A plastic handwheel drives the axle of a laboratory burette, and has to come off for service. This insert sits in the middle of the wheel and makes the connection.

Interfaces, from the wheel's inner face:
- axle 5.95 mm across, reaching 12 mm into the wheel, with a flat 2.4 mm from its centre;
- one M3 set screw, 4 mm long with a 2 mm point, presses on the flat, 5 mm in;
- the wheel is moulded round the insert; its boss is 18 mm across and should keep nearly 3 mm of plastic;
- the wheel is 18 mm long and closes the outer end with a 2.5 mm web.

Worst torque is 1.5 N m, in both directions, when the wheel is forced against its stop. Indoor use with some acid fumes. Yearly need: 4,000.

On a flat, the screw resists turning at the edge of its point, about 1 mm from the centre. So 1.5 N m presses on it with 1,500 / 1 = 1,500 N. Over 2.6 mm of M3 thread that is 1,500 / (π x 3 x 2.6) = 61 MPa of shear, too much for a thread in the wheel's plastic but easy for brass.

The insert is a turned bush in free-cutting brass. The outside is 12 mm across its knurl, which gives the screw 2.6 mm of thread below the ridges, five turns, and leaves the boss its plastic. The bore is 6 mm, a close sliding fit on the axle. At 15.5 mm long it fills the wheel up to the web. At its surface 1.5 N m is 250 N. A smooth bush would have to carry that by friction, 250 / 584 = 0.43 MPa all over, on a grip that fades as the plastic creeps. So the outside has a straight knurl: 48 ridges, 0.4 mm high and about 0.8 mm apart. Over the 13.5 mm that they run, their flanks press on the plastic with 250 / (48 x 0.4 x 13.5) = 1 MPa, which it bears easily, in both directions.

Straight ridges alone would let the wheel slide off the bush when it is pulled from the axle. A groove 2 mm wide and 1 mm deep, clear of the screw, fills with plastic and prevents that.

The side hole goes through one wall only, 5 mm from the inner end, and is tapped after the wheel has been moulded on.

CAD program (OpenSCAD, mm):

```openscad
// Wheel hub.

$fn = 96;

WALL = 2.5;
SHAFT_D = 6;
WHEEL_L = 18;
HUB_R = 6;
HUB_L = WHEEL_L - WALL;
WHEEL_SCREW_D = 3;
WHEEL_SCREW_Z = 5;
KNURLS = 48;  // straight ridges, about 0.8 apart
KNURL_DEPTH = 0.4;
GROOVE_Z = 10;  // keeps the wheel from sliding off the hub
GROOVE_W = 2;
GROOVE_DEPTH = 1;

eps = 0.01;

difference() {
    linear_extrude(height = HUB_L)
        polygon([for (i = [0 : 2 * KNURLS - 1])
            let (r = HUB_R - KNURL_DEPTH * (i % 2), a = 180 * i / KNURLS)
            [r * cos(a), r * sin(a)]]);
    translate([0, 0, -eps])
        cylinder(d = SHAFT_D, h = HUB_L + 2 * eps);
    translate([0, 0, GROOVE_Z])
        difference() {
            cylinder(r = HUB_R + 1, h = GROOVE_W);
            translate([0, 0, -eps])
                cylinder(r = HUB_R - GROOVE_DEPTH, h = GROOVE_W + 2 * eps);
        }
    translate([-HUB_R - eps, 0, WHEEL_SCREW_Z])
        rotate([0, 90, 0])
            cylinder(d = WHEEL_SCREW_D, h = HUB_R + eps);
}
```
